This plate joins a robot hand's palm frame to its wrist. Datum: the wrist's axis, x across, y to the back; the plate's underside is z = 0.

- Below: the neck, 60 mm outside and 44 inside, with four M4 threads on a 52 mm circle at 0, 90, 180 and 270 degrees, and a 3 mm dowel on it at 135 degrees.
- Above: the frame's foot, y −18 to −11 and 79 mm wide, with M3 threads at x ±19 and ±35 and 2.5 mm dowels at x ±28, all at y −14.5.
- M2.5 screws arrive from below at (±39, −28) and (±46, 13) for the housing, and from above at (−7, 26) and (23, 26) for a board carrier.

The housing leaves x ±49 and y −38 to 34.8, with the back corners cut from (49, 15.4) to (36.9, 34.8). The foot brings in 6 N m about x. We build 20 a year.

Everything in the palm stands on this plate, so it is one flat piece of 7075-T6, milled from both faces so that each set of countersinks is cut from its own side.

It is 4 mm thick. An M4 countersink is 2.3 mm deep and an M3 one 1.8 mm, so both heads sink fully and leave a straight hole below. The M4 screws go down into the neck, the M3 screws up into the frame, and nothing stands proud of either face.

Bending is worst along the row of foot screws. Without countersinks and dowel holes about 47 mm of the foot's 79 mm remain: 6000 / (47 × 4² / 6) = 48 MPa, a tenth of the yield strength.

Two dowels locate the frame, and its screws only clamp. The neck has one dowel, about which it could still turn; the cones of the four M4 screws centre it. The six M2.5 holes are tapped through the full 4 mm. The outline widens at the back to reach the housing's screws at x ±46. A 22 mm hole opens the middle.

The part in build123d (millimetres):

```python
"""Base plate. Its underside lies at z = 26 here, where the brief counts from z = 0; x and y are the brief's."""

import math
from collections import namedtuple
from build123d import *

X, Y, Z = Vector(1, 0, 0), Vector(0, 1, 0), Vector(0, 0, 1)
PITCH = {2: 0.4, 2.5: 0.45, 3: 0.5, 4: 0.7}
CLEAR = {2: 2.2, 2.5: 2.7, 3: 3.2, 4: 4.3, 6: 6.6}
SUNK = 2.24  # head of an ISO 10642 screw, in diameters
LEAD_IN = 0.3
DOWEL_D, WRIST_DOWEL_D = 2.5, 3
RUN = 0.05
NECK_TOP = 26
NECK_WAY = 22
NECK_CIRCLE = 52
NECK_DOWEL_R = 26
FLOOR_SCREWS = [(-39, -28), (39, -28), (-46, 13), (46, 13)]
BASE_T = 4
BASE_TOP = NECK_TOP + BASE_T
BASE_PLAN = [(43, -34, 4), (43, 2, 6), (48.7, 9, 3), (48.7, 15.2, 3), (36, 33, 3)]
FRAME_Y = (-18, -11)
FRAME_SCREW_X = (-35, -19, 19, 35)
FRAME_DOWEL_X = (-28, 28)
CARRIER_SCREWS = [(-7, 26), (23, 26)]


def outline(plane, corners):
    """A sketch through corners (u, v) or (u, v, radius)."""
    points, runs = [Vector(*c[:2]) for c in corners], []
    for k, corner in enumerate(corners):
        here, radius = points[k], corner[2] if len(corner) > 2 else 0
        back, on = (points[k - 1] - here).normalized(), (points[(k + 1) % len(points)] - here).normalized()
        half = math.radians(back.get_angle(on)) / 2
        reach = radius / math.tan(half)
        runs.append([here + back * reach, here + (back + on).normalized() * (radius / math.sin(half) - radius), here + on * reach] if radius else [here])
    with BuildSketch(plane) as sketch:
        with BuildLine():
            for k, run in enumerate(runs):
                if (run[0] - runs[k - 1][-1]).length > 1e-6:
                    Line(runs[k - 1][-1], run[0])
                if len(run) == 3:
                    ThreePointArc(*run)
        make_face()
    return sketch.sketch


def across(axis, at):
    """The plane square to an axis: it is drawn on in (y, z), (x, z) or (x, y)."""
    return {"x": Plane.YZ.offset(at), "y": Plane.XZ.offset(-at), "z": Plane.XY.offset(at)}[axis]


def prism(axis, start, end, corners, mode=Mode.ADD):
    extrude(outline(across(axis, start), corners), amount=end - start, dir={"x": X, "y": Y, "z": Z}[axis], mode=mode)


def rod(at, along, d, length, mode=Mode.ADD):
    with Locations(Plane(at, z_dir=along)):
        Cylinder(d / 2, length, align=(Align.CENTER, Align.CENTER, Align.MIN), mode=mode)


def both(half):
    """A symmetric outline from its right half."""
    return half + [(-c[0], *c[1:]) for c in reversed(half) if c[0]]


def polar(radius, degrees):
    return radius * math.cos(math.radians(degrees)), radius * math.sin(math.radians(degrees))


Bore = namedtuple("Bore", "kind d at along depth blind mouth", defaults=(False, 0))


def bore_section(b):
    """Corners (radius, depth) of a hole. Below a blind thread the tap drill goes on for three pitches."""
    r, lead = b.d / 2, (b.mouth - b.d) / 2
    wall = ([(r + lead, 0), (r, lead)] if b.mouth else [(r, 0)]) + [(r, b.depth)]
    if b.blind and b.kind == "tap":
        wall += [(r - PITCH[b.d] / 2, b.depth), (r - PITCH[b.d] / 2, b.depth + 3 * PITCH[b.d])]
    return [(0, 0), *wall, (0, wall[-1][1] + wall[-1][0] * math.tan(math.radians(20)) * b.blind)]


def bores(holes):
    for b in holes:
        mouth = Plane(b.at, z_dir=b.along)
        revolve(outline(Plane(b.at, x_dir=mouth.x_dir, z_dir=-mouth.y_dir), bore_section(b)), Axis(b.at, b.along), mode=Mode.SUBTRACT)


def dowel_hole(d, fit, at, along, depth, blind=False):
    return Bore("ream", d + fit, at, along, depth, blind, d + 2 * LEAD_IN)


def countersunk(d, at, along, depth):
    return Bore("drill", CLEAR[d], at, along, depth, mouth=SUNK * d)


NECK_SCREWS = [polar(NECK_CIRCLE / 2, 90 * k) for k in range(4)]
BASE_DOWEL = polar(NECK_DOWEL_R, 135)
BASE_PLATE_HOLES = [*(countersunk(4, (*p, BASE_TOP), -Z, BASE_T) for p in NECK_SCREWS), dowel_hole(WRIST_DOWEL_D, RUN, (*BASE_DOWEL, NECK_TOP), Z, BASE_T),
                    *(countersunk(3, (x, sum(FRAME_Y) / 2, NECK_TOP), Z, BASE_T) for x in FRAME_SCREW_X),
                    *(dowel_hole(DOWEL_D, RUN, (x, sum(FRAME_Y) / 2, BASE_TOP), -Z, BASE_T) for x in FRAME_DOWEL_X),
                    *(Bore("tap", 2.5, (*p, BASE_TOP), -Z, BASE_T) for p in FLOOR_SCREWS + CARRIER_SCREWS)]

with BuildPart() as plate:
    prism("z", NECK_TOP, BASE_TOP, both(BASE_PLAN))
    rod((0, 2, NECK_TOP), Z, NECK_WAY, BASE_T, Mode.SUBTRACT)
    bores(BASE_PLATE_HOLES)

result = plate.part
```
